In a children's drawing robot, two forearms meet at the pen, and this part is both their hinge pin and the marker's holder. Heights are from the paper: the 10 mm marker has its full diameter from 17.2 mm up, with a 45° bevel below and then a nose 7.2 mm across, which must pass through this part's foot, and a spring presses it down with 0.4 to 1.1 N; the lower forearm's ring, 21.2 mm across with a bore that widens from 15.2 mm at its top to 15.4 mm at its foot, lies from 44.55 to 55.8 mm and must turn freely; the upper one, with a 13.25 mm bore, lies from 55.85 to 61.45 mm and is to be fixed to this part, for which its top has two opposite pockets 4.8 mm wide and 1.2 mm deep, reaching 7.1 mm from the axis. Keep everything at least 10 mm above the paper, allow for a child's downward tug of 5.1 N, and plan for 100,000 a year.

Everything is round and on one axis, so I mould a single stepped tube in ABS.

A flange 21.2 mm across carries the lower ring. Above it, a 15 mm journal ends in a shoulder under the upper ring. The two faces are 11.35 mm apart and the ring is 11.25 mm high, so it keeps 0.1 mm of end play however hard the parts are pushed together.

The 13.2 mm spigot snaps into the upper ring with two barbs, 0.4 mm proud and 4.5 mm wide. A tug of 5.1 N loads them with only 5.1 / 3.4 = 1.5 MPa. Two small slides form them.

A 45° cone at the foot centres the marker on its bevel. The foot stays 14.8 mm above the paper, so the nib can be seen. The long bore needs draft and widens from 10.25 to 11.15 mm. The marker can therefore lean, which moves the nib by up to 0.2 mm.

The model, in CadQuery:

```python
"""Pen sleeve. The pen pivot's pin. Its journal ends in a shoulder that seats under the upper ring and sets the end play. A cone at its foot centres the marker. z = 0 is the foot, 14.8 mm above the paper."""

import math
import cadquery as cq

DRAFT = 0.6  # degrees, on the journal and the spigot
LEAD_IN = 0.3
ARM_Z = 53
LINK_T = 5.6
EYE_EDGE = 0.5
END_PLAY = 0.05
RING_D = 21.2
SLEEVE_D, SLEEVE_TIP_D, SLEEVE_FLANGE_T, SLEEVE_Z = 13.8, 12.8, 1.7, 14.8
SLEEVE_JOURNAL_D, SPIGOT_D, SLEEVE_SEAT, PEN_BORE = 15, 13.2, 2.4, 10.25
SLEEVE_BARB = (0.4, 4.5, 1.2)
MARKER_D = 10


def lean(height, angle=DRAFT):
    return abs(height) * math.tan(math.radians(angle))


def turned(points):
    """A closed outline of (radius, height) points, revolved about Z."""
    return cq.Workplane("YZ").polyline(points).close().revolve(360, (0, 0, 0), (0, 1, 0))


LAP = LINK_T + END_PLAY  # the forearms' middles lie this far above and below ARM_Z
RING_TOP = ARM_Z + LAP + LINK_T / 2
SLEEVE_FLANGE_Z = ARM_Z - LAP - LINK_T / 2 - END_PLAY

flange, top, journal, spigot = SLEEVE_FLANGE_Z - SLEEVE_Z, RING_TOP - SLEEVE_Z, SLEEVE_JOURNAL_D / 2, SPIGOT_D / 2
under, shoulder, (depth, width, height) = flange - SLEEVE_FLANGE_T, top - LINK_T, SLEEVE_BARB

barbs = turned([
    (spigot - 0.3, top - height), (spigot + depth, top - height), (spigot + depth, top - height + 0.3),
    (spigot - 0.1, top), (spigot - 0.3, top),
]).intersect(cq.Workplane("XY").box(RING_D, width, top, centered=(True, True, False)))

sleeve = turned([
    (3.8, 0), (SLEEVE_TIP_D / 2, 0), (SLEEVE_D / 2, under), (RING_D / 2 - 0.1, under), (RING_D / 2, flange), (journal + lean(shoulder - flange), flange),
    (journal, shoulder - 0.15), (journal - 0.15, shoulder), (spigot, shoulder), (spigot - lean(LINK_T), top - LEAD_IN), (spigot - 0.2, top),
    (PEN_BORE / 2 + lean(top, 0.55), top), (PEN_BORE / 2, SLEEVE_SEAT + (PEN_BORE - MARKER_D) / 2), (3.8, SLEEVE_SEAT + 3.8 - MARKER_D / 2),
])
# the foot's outer edge, then the flange's lower rim
sleeve = sleeve.faces("<Z").edges(cq.selectors.RadiusNthSelector(-1)).fillet(1.2)
sleeve = sleeve.edges(cq.selectors.RadiusNthSelector(-2)).fillet(EYE_EDGE)

result = sleeve.union(barbs)
```
